Staff look into our benchtop pipetting workstation through a fixed window on each side, which also keeps hands away from the moving head. Please design the pane.

The cast side cover has an opening 548 mm wide and 550 mm high, with corner radii of 40 mm. Behind it, on the same centre, lies a rebate of 566 x 568 mm with radii of 49 mm, open towards the inside of the machine. The pane is laid into it before the cover is fitted. The frame's side plate then stands 9.5 mm inboard of the rebate's floor.

The window carries no load beyond a hand that wipes it with 70% ethanol. Rooms are at 15 to 35 °C. Left and right openings have the same shape. We need two per machine, 400 a year.

The pane has to close the opening, stay clear and stand wiping and knocks. I rout it from polycarbonate sheet, which is tough and needs no mould for a flat outline. Its tint is smoked grey.

It measures 564 x 566 mm with 48 mm radii, which leaves an even 1 mm to the rebate's wall. Over the 20 K range of the rooms polycarbonate grows by 0.566 m x 0.07 mm/m K x 20 K = 0.8 mm, so it never jams. All round, 8 mm of the pane lies on the rebate's floor, as a land for adhesive. Bonding spares it screw holes, where stress and ethanol could start cracks.

At 4 mm thick it stays 5.5 mm off the side plate. A 2 mm pane would flex eight times as far under the same hand. The plain outline has no left or right, so one part serves both sides. Its resistance to ethanol is to be tested.

CAD program (build123d, mm):

```python
"""Side window. Y runs from the machine's middle and z up from the bench, so the pane's centre is at y = -19, z = 369."""

from build123d import *

WINDOW, WINDOW_R = (-293, 255, 94, 644), 40
PANE_T = 4
PANE_LAP = 8
X = Vector(1, 0, 0)


def rect(a0, a1, b0, b1, r=0, grow=0):
    r = r and r + grow
    return [(a0 - grow, b0 - grow, r), (a1 + grow, b0 - grow, r), (a1 + grow, b1 + grow, r), (a0 - grow, b1 + grow, r)]


def section(axis, at):
    return Plane.YZ.offset(at) if axis.X else Plane.XZ.offset(-at) if axis.Y else Plane.XY.offset(at)


def prism(axis, start, end, corners, mode=Mode.ADD):
    """Extrudes an outline along an axis; a corner's third number is its radius."""
    with BuildSketch(section(axis, start)) as outline:
        Polygon(*[c[:2] for c in corners], align=None)
        for a, b, *r in corners:
            if any(r):
                fillet(outline.vertices().sort_by_distance((a, b))[0], r[0])
    extrude(outline.sketch, end - start, dir=axis, mode=mode)


with BuildPart() as pane:
    prism(X, 0, PANE_T, rect(*WINDOW, WINDOW_R, PANE_LAP))

result = pane.part
```
